Job: turn shop air at up to 0.69 MPa into a push on a plunger. Datum is the piston's top face; measure downward.

- Cylinder bore: 63 mm.
- Plunger: stands on the top face with a 9.95 mm shoulder that has two flats 9 mm apart. Its M8 × 1 stud is 14 mm long. It is guided above, and it carries the piston.
- Seal: bought lip seal, 55 × 63 × 5 mm, lips downward.
- Home position: the piston rests on a flat plate at 20 mm, which has a 12 mm hole in its middle. There the parallel bore ends at 9 mm, and the air port, 4.5 mm in diameter, lies at 14 mm.

Travel is up to 80 mm, 100,000 times, and the return force is only about 40 N, so drag matters. The air may be damp. We need 6,000 a year.

The return force is too small to overcome a rubbing piston. The body is therefore turned to 62.4 mm, 0.3 mm clear of the bore all round, and only the seal touches.

The seal's groove lies 2.75 to 8.25 mm below the top face, so it stays in the parallel bore at home. The skirt ends at 11 mm, above the port, and air reaches nearly the whole underside.

The shape is a 5 mm crown, a skirt and a central hub, which holds the M8 × 1 thread. The hub runs down to the plate and is still 14.5 mm across there, so it lands round the 12 mm hole. This shape suits a die casting in A380 with draft and fillets. The outside, groove, top and thread are then turned.

Air pushes with 0.69 × 3,117 = 2,150 N. The plunger's shoulder covers about 25 mm², so the aluminium under it sees 87 MPa.

The part in CadQuery (millimetres):

```python
"""Air piston. z runs up from the hub's foot; the top face, from which the brief measures downward, is at z = 20."""

import cadquery as cq

PLUNGER_THREAD = (8, 1)
EDGE = 0.5
AIR_BORE = 63
AIR_PISTON_H, AIR_SKIRT, AIR_CROWN, AIR_HUB_D, AIR_GAP = 20, 11, 5, 16, 0.3  # the piston runs clear of the bore, on its plunger
AIR_RING_ROOT = 55
AIR_RING_W = 5.5

hem, under = AIR_PISTON_H - AIR_SKIRT, AIR_PISTON_H - AIR_CROWN
inside = AIR_RING_ROOT - 3.5
radius = AIR_BORE / 2 - AIR_GAP

piston = (
    cq.Workplane("XZ")
    .polyline([
        (0, 0),
        ((AIR_HUB_D - 1.5) / 2, 0),
        (AIR_HUB_D / 2, under),
        ((inside - 1) / 2, under),
        (inside / 2, hem),
        (radius, hem),
        (radius, AIR_PISTON_H - EDGE),
        (radius - EDGE, AIR_PISTON_H),
        (0, AIR_PISTON_H),
    ])
    .close()
    .revolve(360, (0, 0, 0), (0, 1, 0))
)
piston = (
    piston.edges("%CIRCLE")
    .filter(lambda e: abs(e.Center().z - under) < 0.1)
    .fillet(1.5)
)

groove = (
    cq.Workplane("XY", origin=(0, 0, AIR_PISTON_H - (AIR_SKIRT + AIR_RING_W) / 2))
    .circle(AIR_RING_ROOT / 2 + 10)
    .circle(AIR_RING_ROOT / 2)
    .extrude(AIR_RING_W)
)
bore = cq.Workplane("XY").circle(PLUNGER_THREAD[0] / 2).extrude(AIR_PISTON_H)

result = piston.cut(groove).cut(bore)
```
